Grit and salt water must be kept out of the bearing where a brake caliper's parking shaft leaves the housing. The housing ends in a nose 30 mm across that stands 6 mm proud of a flat face; a 14.97 mm shaft comes out of its middle. A lever fixed to the shaft has its front face 11 mm from the flat face and turns with it through 40°. A bracket and its washers leave a space 42 mm across round the nose. Brake fluid may drip on the part. There is no pressure to hold, and 20,000 are wanted a year.

The nose stands still and the shaft turns only 40°, so one rubber cup can grip the first and wipe the second. EPDM withstands glycol brake fluid and weather, and the shape comes straight from a compression mould.

The collar's bore is 28.4 mm on the 30 mm nose, and the lip's is 14.2 mm on the shaft. Both stretch by 5.5%, which holds them without a clip. The collar covers nearly the whole length of the nose. A 2 mm wall joins it to the lip, which is 3.7 mm long.

At 34 mm outside, the cup stays well clear of the bracket. It ends 0.3 mm short of both the flat face and the lever, so the lever doesn't rub on it.

The model, in OpenSCAD:

```openscad
/*
Dust seal.

z = 0 is the lever's front face, and z runs toward the housing, whose flat face is at z = 11.
NOSE_Y and LEVER_Y are measured from that flat face, negative toward the lever.
*/

$fn = 96;

NOSE_Y = -6;
NOSE_D = 30;
JOURNAL_D = 14.97;
LEVER_Y = -11;
DUST_D = 34;
DUST_WALL = 2;
DUST_GAP = 0.3;
STRETCH = 1.055;

DUST_LIP = JOURNAL_D / 2 / STRETCH;
DUST_GRIP = NOSE_D / 2 / STRETCH;
DUST_SEAT = NOSE_Y - LEVER_Y;

// Each corner is [radius, z, fillet].
DUST = [
    [DUST_LIP, DUST_GAP, 0],
    [DUST_D / 2, DUST_GAP, 1.5],
    [DUST_D / 2, -LEVER_Y - DUST_GAP, 0],
    [DUST_GRIP, -LEVER_Y - DUST_GAP, 0],
    [DUST_GRIP, DUST_SEAT, 0],
    [DUST_GRIP - 1, DUST_SEAT, 0],
    [DUST_GRIP - 1.5, DUST_GAP + DUST_WALL, 0.5],
    [DUST_LIP + DUST_WALL, DUST_GAP + DUST_WALL, 0.5],
    [DUST_LIP + DUST_WALL - 0.5, DUST_SEAT - 1, 0],
    [DUST_LIP, DUST_SEAT - 1, 0],
];

function xy(p) = [p[0], p[1]];
function unit(v) = v / norm(v);

// The points of an arc of radius r that rounds corner b between a and c.
function fillet(a, b, c, r) =
    let (
        u = unit(a - b),
        v = unit(c - b),
        half = acos(u * v) / 2,
        centre = b + unit(u + v) * r / sin(half),
        start = b + u * r / tan(half) - centre,
        from = atan2(start[1], start[0]),
        sweep = sign(u[1] * v[0] - u[0] * v[1]) * (180 - 2 * half),
        steps = ceil($fn / 4)
    )
    [for (i = [0 : steps])
        let (t = from + sweep * i / steps)
        centre + r * [cos(t), sin(t)]];

function rounded(profile) =
    let (n = len(profile))
    [for (i = [0 : n - 1])
        let (
            a = xy(profile[(i + n - 1) % n]),
            b = xy(profile[i]),
            c = xy(profile[(i + 1) % n]),
            r = profile[i][2]
        )
        each (r > 0 ? fillet(a, b, c, r) : [b])];

// A profile of [radius, z, fillet] revolved about z.
module turned(profile) {
    rotate_extrude()
        polygon(rounded(profile));
}

turned(DUST);
```
